An elastic loop of 2.5 mm polyurethane cord holds down the hatch of a delivery aircraft, and crew unhook it at every turnaround. This button anchors the loop's lower end on the outside of a plastic shell 1.6 mm thick. It stands on a flat 22 mm across, over a single 3.4 mm hole that can be reached from inside. Take the loop's pull as 50 N, along the shell. It lives outdoors in rain, and 200 are needed a year.

A round post with a head is a lathe job: 6061-T6 rod, finished in one chucking and then painted.

The neck is 5 mm across and 4 mm long, so the 2.5 mm cord lies in it with 1.5 mm to spare. The 23 mm head overhangs the neck by 9 mm all round, more than three cord widths, so a loop pulled askew stays on. The head tapers to 12 mm at the top. A foot 9 mm across and 1 mm high spreads the load on the plastic.

An M3 thread, 4.2 mm deep, comes up from below for a screw through the shell. It leaves 1 mm of wall in the neck. With the cord at mid-neck, 2 mm above the foot, 50 N gives 100 N mm on 10.7 mm³, or 9 MPa.

The model, in FreeCAD:

```python
"""Shell button."""

import FreeCAD as App
import Part
from FreeCAD import Vector

SHELL_BUTTON_D = 23
BUTTON_FOOT = 1
BUTTON_NECK = 4
BUTTON_WAIST = 5
BUTTON_THREAD = 4.2
TAP_DRILL = {2: 1.6, 3: 2.5, 4: 3.3, 5: 4.2, 6: 5}
PITCH = {2: 0.4, 3: 0.5, 4: 0.7, 5: 0.8, 6: 1, 16: 1}


def turned(profile):
    """A half section of (diameter, z) points, revolved about Z."""
    points = [Vector(d / 2, 0, z) for d, z in profile]
    face = Part.Face(Part.makePolygon(points + points[:1]))
    return face.revolve(Vector(0, 0, 0), Vector(0, 0, 1), 360)


def tapped(d, depth):
    """A blind tapped hole down from z = 0, with the drilled room under its thread."""
    core, floor = TAP_DRILL[d], depth + 3 * PITCH[d]
    return turned([(0, 0), (d, 0), (d, -depth), (core, -depth), (core, -floor), (0, -floor - 0.18 * core)])


def button_profile(d, top_d, head):
    under = BUTTON_FOOT + BUTTON_NECK
    return [(0, 0), (9, 0), (9, BUTTON_FOOT), (BUTTON_WAIST, BUTTON_FOOT), (BUTTON_WAIST, under), (d, under), (d, under + 1), (top_d, under + head), (0, under + head)]


SHELL_BUTTON_PROFILE = button_profile(SHELL_BUTTON_D, 12, 4)

button = turned(SHELL_BUTTON_PROFILE)
hole = tapped(3, BUTTON_THREAD).rotated(Vector(0, 0, 0), Vector(1, 0, 0), 180)

result = button.cut(hole)
Part.show(result)
```
